Three posts hold the robot's load deck above its body, with an open gap between for a laser scanner. This one, at the front, also brings the cables up: one of 6 mm, three of 4 mm and one of 3 mm. Datum is the top of the lower plate, which is 4 mm thick, with everything under it reachable by a spanner. The deck plate's underside is 88 mm higher and takes an M8 screw from above, which reaches 10 mm down.

The gap is open to view up to 43 mm above the datum; beyond that the deck's rim hides the post. The 3 mm cable leaves forward there, the others to the rear. The scanner's axis is 48 mm ahead, and it is blind for 45 degrees to each side of straight back. The body's cover is lowered over the post through a 43 mm wide opening. Take 500 N downward. One per robot, 200 a year.

Cables, not load, set the size. The five of them need a bore of 15 mm, and with an outside of 27 mm the wall is 6 mm. From the scanner the post covers about 16 degrees to each side, well inside the blind sector. I turn it from 303 stainless, which machines easily, and polish it, since it stays in sight.

The bore stops 14 mm below the top, and that cap is tapped M8 for the deck's screw. Below, a bored 20 mm spigot with M20 x 1.5 thread, 16 mm long, goes through the plate and takes a nut, so the cables pass straight through the fastening.

A 14 x 30 mm window to the rear, from 42 to 72 mm up, lets four cables out almost wholly behind the deck's rim. A slot 4 mm wide in front is enough for the thin one. About 280 mm² remain between the openings, so 500 N gives 2 MPa.

Left sharp, the edges of both openings and of the bore's lower end would chafe the cables. They are rounded to 0.5 mm, inside and out.

The model, in build123d:

```python
"""Cable post."""

from build123d import *

BREAK = 0.5  # lead-in chamfer
SKIRT_Z, DRUM_H, SLOT_H, DECK_H = 38, 160, 35, 59
DRUM_TOP = SKIRT_Z + DRUM_H
DECK_Z = DRUM_TOP + SLOT_H
TOP_Z = DECK_Z + DECK_H
SHELL_T = 3
LUG_T = 5
DECK_PLATE_T = 6
UPPER_TOP = DRUM_TOP - SHELL_T - LUG_T
DECK_PLATE_TOP = TOP_Z - SHELL_T - LUG_T
DECK_PLATE_Z = DECK_PLATE_TOP - DECK_PLATE_T
POST_D = 27
POST_H = DECK_PLATE_Z - UPPER_TOP
SPIGOT_D = 20
SPIGOT_L = 16
POST_BORE = 15
POST_CAP = 14
POST_WINDOW = (14, 30, 57)  # width, height, middle: the deck's cables leave here
POST_SLOT = (4, 24, 57)  # width, height, middle: the 3 mm cable leaves here
CABLE_EDGE_R = 0.5  # rounds the edges that cables pass
ON_BASE = (Align.CENTER, Align.CENTER, Align.MIN)


def half_section(points):
    """The (radius, z) outline of a turned piece."""
    with BuildSketch(Plane.XZ) as section:
        Polygon(*points, align=None)
    return section.sketch


r, s = POST_D / 2, SPIGOT_D / 2
with BuildPart() as post:
    revolve(half_section([(0, -SPIGOT_L), (s - 1, -SPIGOT_L), (s, 1 - SPIGOT_L), (s, 0), (r - BREAK, 0), (r, BREAK),
                          (r, POST_H - BREAK), (r - BREAK, POST_H), (0, POST_H)]), Axis.Z)
    with Locations((0, 0, -SPIGOT_L)):
        Cylinder(POST_BORE / 2, SPIGOT_L + POST_H - POST_CAP, align=ON_BASE, mode=Mode.SUBTRACT)
    with Locations((0, 0, POST_H)):
        Hole(8 / 2, POST_CAP)  # tapped
    with BuildSketch(Plane.XZ):
        with Locations((0, POST_WINDOW[2])):
            RectangleRounded(*POST_WINDOW[:2], 4.5)
    extrude(amount=-POST_D, mode=Mode.SUBTRACT)
    with BuildSketch(Plane.XZ):
        with Locations((0, POST_SLOT[2])):
            SlotOverall(POST_SLOT[1], POST_SLOT[0], rotation=90)
    extrude(amount=POST_D, mode=Mode.SUBTRACT)
    # The bore's mouth lies in the lowest face, the window and the slot in the round ones
    pierced = [post.faces().sort_by(Axis.Z)[0], *post.faces().filter_by(GeomType.CYLINDER)]
    fillet([edge for face in pierced for wire in face.inner_wires() for edge in wire.edges()], CABLE_EDGE_R)

result = post.part
```
